- Wall round a drone's flight controller and satellite receiver, on a thin 2 mm deck.
- Datum: centre of the box on the deck, z up.
- Deck: M3 nuts at (±50, ±35) and (±100, 0). A 2 mm foam gasket between wall and deck is to be squeezed to 1.2 mm.
- Lid: 217 x 87 mm, 19 mm corners, underside at z = 55, over foam squeezed to 1.4 mm. Its spigot is 212.6 x 82.6 mm. Lugs at both ends reach 12 mm down, with M3 threads at y = ±12, z = 47.5, screwed from outside.
- Inside, on soft mounts: a unit 60 x 60 mm at x = -38, 24 mm high, and one 36 x 60 mm at x = 51, 20 mm high.
- Crews lift and push the machine by this box. Rain.
- 150 a year.

Hands and rain call for a stiff wall without seams. At 150 a year a die wouldn't pay, so it is milled from solid 6061-T6, at the price of much swarf.

The wall is 2 mm thick. Fourteen upright ribs inside, 3 mm wide and 4 mm proud, stiffen it against a push, and 11 mm coves blend them in. They stop at z = 41.6, just under the lid's lugs. On the long sides they are 34 mm apart, clear of the screw heads.

A flange at the foot, 13 mm wide and 1.5 mm thick, covers the gasket and takes six screws from inside. Under each screw a solid foot, 6 mm across and 1.2 mm high, passes through the foam and stands on the deck. Tightening then can't crush the gasket or tilt the box.

Wall height follows from the stack: 55 - 1.2 - 1.4 = 52.4 mm. Two 3.4 mm holes at each end take the lid's screws.

CAD program (FreeCAD, mm):

```python
"""Enclosure. z = 0 is the flange's underside, 1.2 above the deck."""

import FreeCAD as App
import Part
from FreeCAD import Vector
from math import acos, cos, sin, sqrt

CLEAR = {2: 2.4, 2.5: 2.9, 3: 3.4, 4: 4.5}
SEAL_GAP = 1.2
ARM_Z = 377
PLATE_T, STACK = 2, 36
DECK_Z = ARM_Z + STACK / 2 + PLATE_T


def four(x, y):
    return [(x, y), (-x, y), (-x, -y), (x, -y)]


def pair(x, y):
    return [(x, y), (-x, y)]


BOX_L = 217
BOX_W = 87
BOX_R = 19
BOX_H = 60
BOX_WALL, BOX_FLANGE, BOX_FLANGE_T = 2, 13, 1.5
LID_H = 5
BOX_Z, LID_Z = DECK_Z + SEAL_GAP, DECK_Z + BOX_H - LID_H
LID_SEAL_GAP = 1.4
WALL_H, BOX_FOOT_D = LID_Z - LID_SEAL_GAP - BOX_Z, 6
BOX_SCREWS = four(50, 35) + pair(100, 0)  # they hold the wall on the deck, from inside
LID_LUG_H = 12
LID_SCREWS = pair(12, -7.5)
WALL_RIB_W, WALL_RIB_OUT, WALL_RIB_COVE, WALL_RIB_TOP = 3, 4, 11, WALL_H - LID_LUG_H  # upright ribs inside stiffen the wall, and end under the lid's lugs
SIDE_RIBS, END_RIBS = [(34 * k, 0) for k in range(-2, 3)], pair(14, 0)  # along each wall, clear of the screws
X, Z = Vector(1, 0, 0), Vector(0, 0, 1)


def layer(face, low, high):
    """Extrudes a face from one height to another."""
    return face.translated(Z * low).extrude(Z * (high - low))


def on_circle(radius, y):
    return sqrt(radius ** 2 - y ** 2)


def box_outline(inset=0):
    radius = BOX_R - inset
    centres = four(BOX_L / 2 - BOX_R, BOX_W / 2 - BOX_R)
    corners = [Part.makeCircle(radius, Vector(x, y, 0), Z, 90 * i, 90 * i + 90)
               for i, (x, y) in enumerate(centres)]
    edges = []
    for i, corner in enumerate(corners):
        start = corners[i - 1].Vertexes[-1].Point
        edges += [Part.makeLine(start, corner.Vertexes[0].Point), corner]
    return Part.Face(Part.Wire(edges))


def wall_rib():
    """It stands on the x axis, with a cove on each side."""
    crest = WALL_RIB_W / 2
    foot = crest + on_circle(WALL_RIB_COVE, WALL_RIB_COVE - WALL_RIB_OUT)
    half = acos((WALL_RIB_COVE - WALL_RIB_OUT) / WALL_RIB_COVE) / 2
    mid_x = foot - WALL_RIB_COVE * sin(half)
    mid_y = WALL_RIB_COVE * (1 - cos(half))
    left, right = Vector(-foot, 0, 0), Vector(foot, 0, 0)
    top_left, top_right = Vector(-crest, WALL_RIB_OUT, 0), Vector(crest, WALL_RIB_OUT, 0)
    back_left, back_right = Vector(-foot, -BOX_WALL, 0), Vector(foot, -BOX_WALL, 0)
    return Part.Face(Part.Wire([
        Part.makeLine(back_left, back_right),
        Part.makeLine(back_right, right),
        Part.Arc(right, Vector(mid_x, mid_y, 0), top_right).toShape(),
        Part.makeLine(top_right, top_left),
        Part.Arc(top_left, Vector(-mid_x, mid_y, 0), left).toShape(),
        Part.makeLine(left, back_left),
    ]))


def box_room():
    """Between the ribs."""
    rib = wall_rib()
    ribs = []
    for turn, across, places in ((0, BOX_W, SIDE_RIBS), (90, BOX_L, END_RIBS), (180, BOX_W, SIDE_RIBS), (270, BOX_L, END_RIBS)):
        for x, y in places:
            placed = rib.translated(Vector(x, y + BOX_WALL - across / 2, 0))
            ribs.append(placed.rotated(Vector(0, 0, 0), Z, turn))
    return box_outline(BOX_WALL).cut(ribs).Faces[0]


box = layer(box_outline(), 0, WALL_H)
box = box.cut(layer(box_outline(BOX_WALL), WALL_RIB_TOP, WALL_H))
box = box.cut(layer(box_room(), BOX_FLANGE_T, WALL_RIB_TOP))
box = box.cut(layer(box_outline(BOX_FLANGE), 0, BOX_FLANGE_T))

# feet that stand through the gasket
feet = [Part.makeCylinder(BOX_FOOT_D / 2, SEAL_GAP, Vector(x, y, -SEAL_GAP)) for x, y in BOX_SCREWS]
box = box.fuse(feet).removeSplitter()

holes = [Part.makeCylinder(CLEAR[3] / 2, SEAL_GAP + WALL_H, Vector(x, y, -SEAL_GAP)) for x, y in BOX_SCREWS]
# each of the lid's holes goes through both ends
holes += [Part.makeCylinder(CLEAR[3] / 2, BOX_L, Vector(-BOX_L / 2, x, y + LID_Z - BOX_Z), X) for x, y in LID_SCREWS]
box = box.cut(holes)

result = box.removeSplitter()
Part.show(result)
```
